A plug-in unit must meet the busway's earth before its phases. Design the conductor between the unit's steel back wall and the earth contact. Datum: the wall's outer face, at the level of the busway's earth bar.

The contact is two copper leaves, 50 mm wide, riveted above and below your part, which is 6.35 mm thick there to match the busbar. They overlap it by 28 mm. Two 6 mm rivets sit 26 mm apart, 15 mm in from its end. The same leaves on the phases sit on bars that end 35 mm from the wall; earth must lead them by 12 mm.

The wall has bare metal round two M8 bolts, 26 mm apart and 28 mm below the datum, with their nuts on your side. The busway's rail is 36 mm from the wall. The part carries fault current until 600 A fuses clear. It lies open to hands during fitting. 1,500 a year.

To lead the phases by 12 mm, the tongue must end 35 + 12 = 47 mm from the wall.

A simple angle joins the tongue to the wall: one strip of 6.35 mm copper, 50 mm wide like the leaves, laser-cut and bent once. Its full section is 317 mm². Across the two bolt holes 203 mm² remain, for a current that lasts only until the fuses clear.

The bend has an 8 mm inside radius, more than one thickness, so the copper doesn't crack. It ends about 14 mm from the wall. That leaves 33 mm of flat tongue for leaves that need 28.

The foot reaches 40 mm below the datum, 12 mm past the bolts' centres. The nuts sit on flat metal below the bend and well short of the rail.

The bolt holes are 9 mm, which allows the contact to be lined up with the busbar. The part is tinned to keep the joint with the steel sound, and tumbled because hands reach it.

The model, in OpenSCAD:

```openscad
// Earth bar. Measured from the unit's lower left front corner, y toward the busway, z up:
// the wall's outer face is at y = 320, the level of the busway's earth bar at z = 173.

$fn = 96;

DEPTH = 320;
MIDDLE = 238;                                   // level of the middle phase's contact
M8_CLEAR = 9;
RIVET_HOLE = 6.2;
BAR = 6.35;
BAR_WIDE = 50;
BAR_BEND = 8;
PLUG_Y = 355;
EARTH_LEAD = 12;
EARTH_X = 285;
JAW_RIVET = [13, 15];
PLUG_PITCH = 35;
EARTH_PITCH = 30;

EARTH_Z = MIDDLE - PLUG_PITCH - EARTH_PITCH;
HALF = BAR / 2;
EARTH_END = PLUG_Y + EARTH_LEAD;
eps = 0.1;

function arc(centre, r, start, end, steps = $fn / 4) =
    [for (i = [0:steps])
        let (a = start + (end - start) * i / steps)
        centre + r * [cos(a), sin(a)]];

// Side view of the bar: y to the right, z up.
module section() {
    top = EARTH_Z + HALF;
    bottom = EARTH_Z - 40;
    bend = [DEPTH + BAR + BAR_BEND, top - BAR - BAR_BEND];
    polygon(concat(
        [[EARTH_END, top]],
        arc(bend, BAR_BEND + BAR, 90, 180),
        [[DEPTH, bottom], [DEPTH + BAR, bottom]],
        arc(bend, BAR_BEND, 180, 90),
        [[EARTH_END, top - BAR]]
    ));
}

module hole(d) {
    translate([0, 0, -eps])
        cylinder(d = d, h = BAR + 2 * eps);
}

difference() {
    translate([EARTH_X - BAR_WIDE / 2, 0, 0])
        rotate([90, 0, 90])
            linear_extrude(BAR_WIDE)
                section();

    for (side = [-1, 1])
        translate([EARTH_X + side * JAW_RIVET[0], EARTH_END - JAW_RIVET[1], EARTH_Z - HALF])
            hole(RIVET_HOLE);

    for (x = [-13, 13])
        translate([EARTH_X + x, DEPTH, EARTH_Z - 28])
            rotate([-90, 0, 0])
                hole(M8_CLEAR);
}
```
